A 16,000 rpm motor drives a brass gear through this worm. The gear must never drive it back once the power is off, with grease of friction 0.08 to 0.10.

Take the motor's front face as z = 0. Its hardened shaft is 1 mm thick and ends at z = 6. A straight knurl, 1.06 mm over its ribs, runs from z = 2.5 to 5; beyond it the shaft is plain. The gear's axis crosses at z = 4.26, 3.7 mm to the side, at right angles. It has 13 teeth of module 0.3, right-hand, with 25° flanks, a shift of -0.15 and a tip radius of 2.2 mm. The ratio is 13:1.

The motor's mount ends at z = 1.8, with two screw bosses up to z = 3.3 that begin 2.2 mm from the axis. Stall torque is 1.6 N mm; thrust reaches 8 N. Make 100,000 a year.

Thirteen to one on 13 teeth means one start. The 3.7 mm centres then give a pitch diameter of 3.6 mm and a lead angle of atan(0.3/3.6) = 4.8°. The thread locks from a friction of 0.3/3.6 x cos 25° = 0.076, just under what the grease gives.

I turn it from 11SMnPb30, a steel that cuts freely and differs from the brass that it slides on. Thread and bore are cut in one chucking, so they run true to each other.

The thread is 4.2 mm over its crests and runs from z = 2.8 to the shaft's tip. Chamfers of 0.6 at its ends widen the gap to the bosses from 0.1 to 0.14 mm. Behind it a hub of 1.8 mm, 0.8 long, passes between them, so that the bore covers the whole knurl.

The bore is 1.02 mm: it slips over the plain end, which guides it, and then grips the 1.06 mm knurl. It has a 0.2 lead-in.

The model, in CadQuery:

```python
"""Worm. One right-hand start; the thread runs from z = 0 up, and the hub below it faces the motor. This z = 0 lies 2.8 mm in front of the motor's face."""

import math
import cadquery as cq

LEAD_IN = 0.2
MODULE = 0.3
WORM_PRESSURE_ANGLE = 25
WORM_BACKLASH = 0.06
WORM_PITCH_D, WORM_L, WORM_HUB_D, WORM_HUB_L, WORM_CHAMFER = 3.6, 3.2, 1.8, 0.8, 0.6
WORM_LEAD = math.pi * MODULE
WORM_D = WORM_PITCH_D + 2 * MODULE
WORM_DEPTH = 2.25 * MODULE
WORM_FLOOR = WORM_LEAD / 2 + WORM_BACKLASH - 2.5 * MODULE * math.tan(math.radians(WORM_PRESSURE_ANGLE))
MOTOR_SHAFT_D = 1
WORM_BORE = MOTOR_SHAFT_D + 0.02


flank = WORM_DEPTH * math.tan(math.radians(WORM_PRESSURE_ANGLE))
root, over = WORM_D / 2 - WORM_DEPTH, 1.1
outer, wide = root + over * WORM_DEPTH, WORM_FLOOR / 2 + over * flank
turn = cq.Wire.makeHelix(WORM_LEAD, WORM_LEAD, WORM_PITCH_D / 2)
groove = (
    cq.Workplane("XZ")
    .polyline([(root, -WORM_FLOOR / 2), (outer, -wide), (outer, wide), (root, WORM_FLOOR / 2)])
    .close()
    .sweep(turn, isFrenet=True)
)

worm = (
    cq.Workplane("XY")
    .circle(WORM_D / 2)
    .extrude(WORM_L)
    .edges("%CIRCLE")
    .chamfer(WORM_CHAMFER)
    .faces("<Z")
    .workplane()
    .circle(WORM_HUB_D / 2)
    .extrude(WORM_HUB_L)
    .faces("<Z")
    .workplane()
    .hole(WORM_BORE)
    .faces("<Z")
    .edges(cq.selectors.RadiusNthSelector(0))
    .chamfer(LEAD_IN)
)
for k in range(-1, math.ceil(WORM_L / WORM_LEAD) + 1):
    worm = worm.cut(groove.translate((0, 0, k * WORM_LEAD)))

result = worm
```
